Needed 20,000 times a year: the rear half of a clamp for a small camera that has no threads. Take the lens axis at the front face of the camera's board as origin, z toward the scene. The board is 12.4 mm wide, 2.0 mm thick and runs from y = -9.0 to 7.5. In front of it is a lens block 8.2 mm wide, and behind it a cover 10 mm wide from y = -6.0 to 3.2. A front cover presses on the board's face. It sends 1.2 mm thread-forming screws back to z = 0.6 at (±5.4, 6.3) and (±5.4, -7.6), has seats round them at z = 3.2, a rear edge at z = 1.2, and two lugs 2.8 mm wide at y = 3.5 that reach back to z = 0.2. Mouldings scatter by 0.12 mm, yet the camera mustn't rattle; in a crash it pulls with 6 N. The assembly sits between cheeks 14.0 mm apart, and tilt stops touch its back at z = -2.8.

The clamp must stay tight although the mouldings vary, so the holder is made springy, in nylon. It is a frame with 0.7 mm sides, open at its foot. The camera slides in from there, between two ledges behind the board and four bosses in front of it.

The bosses end at z = 3.05, 0.15 mm short of the cover's seats. The screws draw them forward until they seat, and that pulls the ledges against the board. As 0.15 mm is more than the scatter of 0.12 mm, some clamping always remains.

The ledges are 0.8 mm thick and leave a gap for the camera's rear cover. Beyond both their ends the frame is open from behind, so that the mould can reach the bosses' undersides with a straight pull and no slides.

The back is flat for the tilt stops. Cut-outs beside the lens block make room for the cover's two lugs.

The part in build123d (millimetres):

```python
"""Camera holder. Here z = 0 lies 5.2 mm in front of the board's face: add 5.2 to get the brief's z. The bezel is the front cover."""

import functools
import math
from build123d import *

UP = (Align.CENTER, Align.CENTER, Align.MIN)
DRAFT = 0.7  # degrees, on all mouldings
SLOPE = math.tan(math.radians(DRAFT))
BEZEL_HALF, BEZEL_TOP, BEZEL_FOOT, BEZEL_DEEP = 7, 8.2, -9.8, 4
BEZEL_SCREWS = [(x, y) for x in (-5.4, 5.4) for y in (6.3, -7.6)]
BOSS_Z = -2
BEZEL_WALL = 0.68
PIVOT_Y = 3.5
PIVOT_LUG = 2.8
CAMERA_W = 12.4
CAMERA_H = 16.5
LENS_D = 8.2
SENSOR_Z = (-7.2, -5.2)
SENSOR_FOOT = -9
COVER_HALF = 5
HOLDER_BACK, HOLDER_WALL, HOLDER_OPEN, HOLDER_PILOT, CAMERA_PLAY = -8, 0.7, (-6.2, 5), 1, 0.1  # between its bosses the holder has ledges behind the board
CLAMP_GAP = 0.15  # the holder's bosses stand so far short of the bezel: the screws spring them forward, which keeps the board clamped


def at(z, sketch):
    return Pos(0, 0, z) * sketch


def outline(points, radius=0):
    """A polygon; radius rounds all its corners, or each by a list."""
    area = sum(a[0] * b[1] - a[1] * b[0] for a, b in zip(points, points[1:] + points[:1]))
    radii = radius if isinstance(radius, list) else [radius] * len(points)
    with BuildSketch() as shape:
        Polygon(*(points if area > 0 else points[::-1]), align=None)
        for point, r in zip(points, radii):
            if r:
                fillet(shape.vertices().sort_by_distance((*point, 0))[0], r)
    return shape.sketch


def oblong(x0, x1, y0, y1, radius=0, less=0):
    x0, x1, y0, y1 = x0 + less, x1 - less, y0 + less, y1 - less
    return outline([(x0, y0), (x1, y0), (x1, y1), (x0, y1)], radius)


def tapered(sketch, z0, z1, draft=DRAFT):
    """A plan at z0, drawn out to z1 and narrowing on its way."""
    with BuildPart() as block:
        extrude(sketch, amount=abs(z1 - z0), taper=draft)
    return at(z0, block.part if z1 > z0 else block.part.mirror(Plane.XY))


def drafted(x0, x1, y0, y1, z0, z1, radius=0, draft=DRAFT):
    return tapered(oblong(x0, x1, y0, y1, radius), z0, z1, draft)


def peg(x, y, d, z0, z1):
    """A round of diameter d at z0, which narrows toward z1."""
    radii = d / 2, d / 2 - abs(z1 - z0) * SLOPE
    with BuildPart() as pin:
        with Locations((x, y, min(z0, z1))):
            Cone(*(radii if z1 > z0 else radii[::-1]), abs(z1 - z0), align=UP)
    return pin.part


def both_sides(part):
    return [part, part.mirror(Plane.YZ)]


def holder_bosses(foot, top, more=0):
    """The holder's four screw bosses, or with more the room for them in the bezel."""
    inner, outer = LENS_D / 2 + 2 * CAMERA_PLAY - more, BEZEL_HALF - 0.05 + 4 * more
    ends = (BEZEL_FOOT + BEZEL_WALL + CAMERA_PLAY, HOLDER_OPEN[0] - CAMERA_PLAY), (HOLDER_OPEN[1] + CAMERA_PLAY, BEZEL_TOP - BEZEL_WALL - CAMERA_PLAY)
    return [boss for y0, y1 in ends for boss in both_sides(drafted(inner, outer, y0 - more, y1 + more, foot, top))]


def holder_windows():
    """What is open from behind, under the bosses."""
    half, top = CAMERA_W / 2 + CAMERA_PLAY, SENSOR_Z[1] + CAMERA_PLAY
    return [drafted(-half, half, y0, y1, HOLDER_BACK - 0.1, top) for y0, y1 in ((BEZEL_FOOT - 1, HOLDER_OPEN[0]), (HOLDER_OPEN[1], SENSOR_FOOT + CAMERA_H + CAMERA_PLAY))]


@functools.cache
def make_camera_holder():
    """A frame open at its foot: the camera slides in between the four bosses and the two ledges"""
    half, (low, high), front = CAMERA_W / 2 + CAMERA_PLAY, HOLDER_OPEN, -BEZEL_DEEP - CLAMP_GAP
    (back, face), head = SENSOR_Z, SENSOR_FOOT + CAMERA_H + CAMERA_PLAY
    with BuildPart() as holder:
        add(drafted(-BEZEL_HALF, BEZEL_HALF, SENSOR_FOOT - 0.1, head + HOLDER_WALL, HOLDER_BACK, front, 0.6))
        add(drafted(-half, half, low - CAMERA_PLAY, high + CAMERA_PLAY, front, back), mode=Mode.SUBTRACT)
        add(drafted(-COVER_HALF - 0.2, COVER_HALF + 0.2, low - CAMERA_PLAY, high + CAMERA_PLAY, back + 0.1, HOLDER_BACK - 0.1), mode=Mode.SUBTRACT)
        add(drafted(-LENS_D / 2 - 0.2, LENS_D / 2 + 0.2, BEZEL_FOOT - 1, head, front, face), mode=Mode.SUBTRACT)
        add(drafted(-10, 10, PIVOT_Y - PIVOT_LUG / 2 - 0.2, high + CAMERA_PLAY, front, face), mode=Mode.SUBTRACT)  # room for the bezel's pivot lugs
        add(holder_windows(), mode=Mode.SUBTRACT)
        add(holder_bosses(front, BOSS_Z - CLAMP_GAP))
        for x, y in BEZEL_SCREWS:
            add(peg(x, y, HOLDER_PILOT + 0.04, BOSS_Z, face), mode=Mode.SUBTRACT)
    return holder.part


result = make_camera_holder()
```
